In a 230 V distribution box, one bar joins the protective conductors and a second joins the neutrals of small devices. Both are the same part.

- Eight conductors a bar, each up to 6.5 mm across, enter from below, square to the bar's length; on the protective bar one of them, the box's own earth lead, enters from above. The installer clamps each one separately, with a screwdriver from the front.
- The bar rests on two plastic posts 95 mm apart. Each is 7 mm across at its top and has a 2.9 mm pilot hole for a tapping screw.
- Thick supply cables pass behind the bar, between the posts, so nothing may hang below the posts' tops.
- The protective bar carries earth-fault current until an 80 A gG fuse opens.
- The air may be damp.
- We need 10,000 bars a year.

This is mostly a row of holes, so I choose a metal for drilling: free-cutting brass, which also conducts and does not rust. Bar of 9 × 13 mm is sawn to 105 mm, and all 18 holes are then drilled or tapped straight through flat faces. No special tool is needed at 10,000 a year.

The conductor holes are 7 mm across at a pitch of 11 mm, which leaves 4 mm between them. They sit low, 5 mm above the back. That leaves 1.5 mm beneath a conductor and gives its M5 screw 4.5 mm of thread, or 5.6 turns.

The fixing holes of 3.8 mm stand outside the row, 95 mm apart, so the posts' screws miss every conductor.

At a conductor hole the brass left is 9 × 1.5 + 4 × 4.5 = 31.5 mm². Its heating in an earth fault is to be tested.

The part in CadQuery (millimetres):

```python
"""Terminal bar. Z = 0 is its back, which rests on the posts; Z points to the front, and Y up."""

import cadquery as cq

SIDES = (-1, 1)
KNOCKOUT_PITCH = 47.5
BAR = (105, 9, 13)
BAR_WAYS, BAR_PITCH, BAR_HOLE, BAR_HOLE_Z, BAR_SCREW_X = 8, 11, 7, 5, KNOCKOUT_PITCH
BAR_THREAD = 5
BAR_FIXING_HOLE = 3.8

cross_holes = (
    cq.Workplane("XZ", origin=(0, 0, BAR_HOLE_Z))
    .rarray(BAR_PITCH, 1, BAR_WAYS, 1)
    .circle(BAR_HOLE / 2)
    .extrude(BAR[1], both=True)
)

bar = (
    cq.Workplane("XY")
    .box(*BAR, centered=(True, True, False))
    .cut(cross_holes)
    .faces(">Z")
    .workplane(origin=(0, 0, BAR[2]))
    .rarray(BAR_PITCH, 1, BAR_WAYS, 1)
    .hole(BAR_THREAD, BAR[2] - BAR_HOLE_Z)
    .faces(">Z")
    .workplane(origin=(0, 0, BAR[2]))
    .pushPoints([(side * BAR_SCREW_X, 0) for side in SIDES])
    .hole(BAR_FIXING_HOLE)
)

result = bar
```
